A 330 g quadcopter lands on two front legs and two rear stubs. Each front leg needs a soft, non-slip end that does not mark a table.

Datum: the inner edge of the leg's flat end face, with x outward.
- The end face is 9 mm long. It is 5.2 mm wide at the inner edge, 7.0 at x = 3.5 and 5.8 at the outer edge, with rounded corners.
- It has a socket 3.6 mm along x by 3.4 mm, corner radius 0.8, centred at x = 5.7 and 9.7 mm deep. Its sides narrow by 0.6 degrees.
- The face stands 10 degrees off the ground, with its outer edge lowest.
- Load: up to 3.3 N, when the whole weight comes down on one leg, with some sideways scuffing.
- Quantity: 120,000 a year.

Grip and softness call for an elastomer. TPE suits the volume because it runs in an ordinary injection mould and needs no curing.

The sole is 1.5 mm thick and follows the outline of the leg's end, so no edge stands out to be peeled off. It shrinks by 0.3 mm all round toward the ground, which also gives the mould its draft. The sole stays parallel to the end face, so the outer edge touches first and gives under load.

A peg 4 mm long fills the socket's section and has the same 0.6 degree taper, so it seats snugly. It takes the sideways scuffing, while glue keeps the pad from pulling off. The socket is deeper than the peg, so the peg cannot bottom before the sole lies flat.

CAD program (FreeCAD, mm):

```python
"""Foot pad, drawn in the leg's coordinates: the leg's end face lies at z = -55.2, with its inner edge, the brief's datum, at x = -15. The ground is toward -z."""

import math
import FreeCAD as App
import Part
from FreeCAD import Vector

DRAFT = 0.6
LEG_TOP, LEG_TIP = (-9.8, -6.8, 11.3, 5.6), (-55.2, -15, -6, 3.5)  # z, inner x, outer x, half width
PAD_T = 1.5


def tan(degrees):
    return math.tan(math.radians(degrees))


def rect(u0, u1, v0, v1, r=0):
    return [(u0, v0, r), (u1, v0, r), (u1, v1, r), (u0, v1, r)]


def centred(size, u=0, v=0, r=0):
    return rect(u - size[0] / 2, u + size[0] / 2, v - size[1] / 2, v + size[1] / 2, r)


def outline(corners, at=0, inset=0):
    """A wire around the convex, rounded corners at height at, with every side moved in by inset."""
    points = [Vector(x, y, at) for x, y, r in corners]
    ends = []
    for k, corner in enumerate(corners):
        come = (points[k] - points[k - 1]).normalize()
        go = (points[(k + 1) % len(points)] - points[k]).normalize()
        middle, inward = (come + go).normalize(), (go - come).normalize()
        cosine = middle.dot(come)
        tip = points[k] + inward * (inset / cosine)
        r = corner[2] - inset
        reach = r * math.sqrt(1 - cosine ** 2) / cosine
        ends.append((tip - come * reach, tip + inward * (r / cosine - r), tip + go * reach))
    edges = []
    for before, (start, middle, end) in zip(ends[-1:] + ends[:-1], ends):
        edges.append(Part.LineSegment(before[2], start).toShape())
        edges.append(Part.Arc(start, middle, end).toShape())
    return Part.Wire(edges)


def pad(corners, start, end, draft=DRAFT):
    """A solid from start to end, narrowing by the draft; it has its drawn size at start."""
    return Part.makeLoft([outline(corners, start), outline(corners, end, abs(end - start) * tan(draft))], True, True)


def leg_at(z, top=LEG_TOP, tip=LEG_TIP):
    return [a + (b - a) * (z - top[0]) / (tip[0] - top[0]) for a, b in zip(top, tip)]


def leg_section(row, inset=0):
    z, inner, outer, half = row
    side = [(inner, half - 0.9, 1.5), ((inner + outer) / 2 - 1, half, 6), (outer, half * 0.4 + 1.5, 1.2)]
    return outline([*side, *[(u, -v, r) for u, v, r in side[::-1]]], z, inset)


PAD_SOCKET = centred((3.6, 3.4), leg_at(-51)[1] + 4.9, 0, 0.8)

foot = Part.makeLoft([leg_section(LEG_TIP), leg_section((LEG_TIP[0] - PAD_T, *LEG_TIP[1:]), 0.3)], True, True)
foot = foot.fuse(pad(PAD_SOCKET, LEG_TIP[0], LEG_TIP[0] + 4)).removeSplitter()

result = foot
Part.show(result)
```
